Job: the floor beam under the post of a belt squat machine.

Datum: the beam's middle, on its centreline, 40.4 mm above the floor. The underside is 15 mm above the floor.

Neighbours:
- The post, 76.2 mm fore and aft by 50.8 mm across, stands on top at the middle.
- Two M10 bolts pass through fore and aft at ±60 mm, at mid-height.
- Plastic end caps, 79.2 mm wide and 52.3 mm high inside, slide on from each end. Inside they reach ±324 mm at the underside and ±301 mm at the top. One M6 screw from below holds each, at ±265 mm. Over its anchor each cap has a recess, 36 mm wide and open above, with a hole for the washer in its floor; the recess's wall reaches into the tube's end, to ±288 mm.
- Optional M10 floor anchors at ±308 mm are tightened from above. A steel spacer of 24 mm fills the gap to the floor at each.

Load: up to 2.7 kN up from the floor at either end. Indoors. 1,000 a year.

I lay a 76.2 x 50.8 mm S355 tube flat, with a 3 mm wall. Taking the floor's 2.7 kN at the anchor, 283 mm out from the post's side, the moment is about 760 N·m. On 11,500 mm³ that is 66 MPa, against 355.

The anchors decide the ends. A square-cut tube would put its upper wall over them. Both ends are sawn at 36°, so the lower wall runs out to ±321 mm and the upper one stops at ±285 mm, 23 mm short of the anchor's axis. A socket comes straight down, and washer, wall and spacer form a clamp of steel only.

The lower wall has 11 mm holes for the anchors and 9 mm ones for M6 rivet nuts. The through bolts get 16.2 mm holes in both side walls for welded crush tubes; without these, tightening would pull the walls in.

The model, in CadQuery:

```python
"""Rear foot, along x from one end of its centreline; the beam's middle is at x = 303. Its +y wall lies below."""

from math import radians, tan
import cadquery as cq

TUBE = 50.8
WIDE = 76.2
HEAVY = (WIDE, TUBE, 3, 6)
HEAVY_FLAT = (TUBE, WIDE, *HEAVY[2:])  # the same tube, mitred across its short side
SLIP = 0.2  # play of a tube in the hole that it is welded into
CRUSH_D = 16  # sleeves that keep through bolts from crushing a tube
CLEAR = {6: 6.6, 8: 9, 10: 11, 12: 13}
RIVET_NUT = {6: (9, 12), 8: (11, 12)}  # diameter and length as set
SIDES = (-1, 1)
BOLT_Y = 60
REAR_FOOT_L, REAR_FOOT_MITRE = 606, 36  # its lower wall runs on under the floor anchors
CAP_SCREW_Y = 265
ANCHOR_Y = 308


def box_tube(section, length, start=0, end=0):
    """A box tube along x; its ends are mitred about z."""
    w, h, wall, r = section
    profile = cq.Workplane("YZ", origin=(-w, 0, 0))
    outer = profile.rect(w, h).extrude(length + 2 * w).edges("|X").fillet(r)
    inner = (
        profile.rect(w - 2 * wall, h - 2 * wall)
        .extrude(length + 2 * w)
        .edges("|X")
        .fillet(r - wall)
    )
    a, b = w * tan(radians(start)), w * tan(radians(end))
    mitred = (
        cq.Workplane("XY")
        .polyline([(-a, -w), (length - b, -w), (length + b, w), (a, w)])
        .close()
        .extrude(h, both=True)
    )
    return outer.cut(inner).intersect(mitred)


def drill(d, xs, way="z", wall=0):
    """Cross holes along a tube: right through, or in its wall on the + or - side."""
    normal = (0, 1, 0) if way == "y" else (0, 0, 1)
    return (
        cq.Workplane(cq.Plane((0, 0, 0), (1, 0, 0), normal))
        .workplane(offset=wall * WIDE)
        .pushPoints([(x, 0) for x in xs])
        .circle(d / 2)
        .extrude(WIDE, both=True)
    )


foot = (
    box_tube(HEAVY_FLAT, REAR_FOOT_L, -REAR_FOOT_MITRE, REAR_FOOT_MITRE)
    .cut(drill(CRUSH_D + SLIP, [REAR_FOOT_L / 2 + s * BOLT_Y for s in SIDES]))
    .cut(drill(RIVET_NUT[6][0], [REAR_FOOT_L / 2 + s * CAP_SCREW_Y for s in SIDES], "y", wall=1))
    .cut(drill(CLEAR[10], [REAR_FOOT_L / 2 + s * ANCHOR_Y for s in SIDES], "y", wall=1))
)

result = foot
```
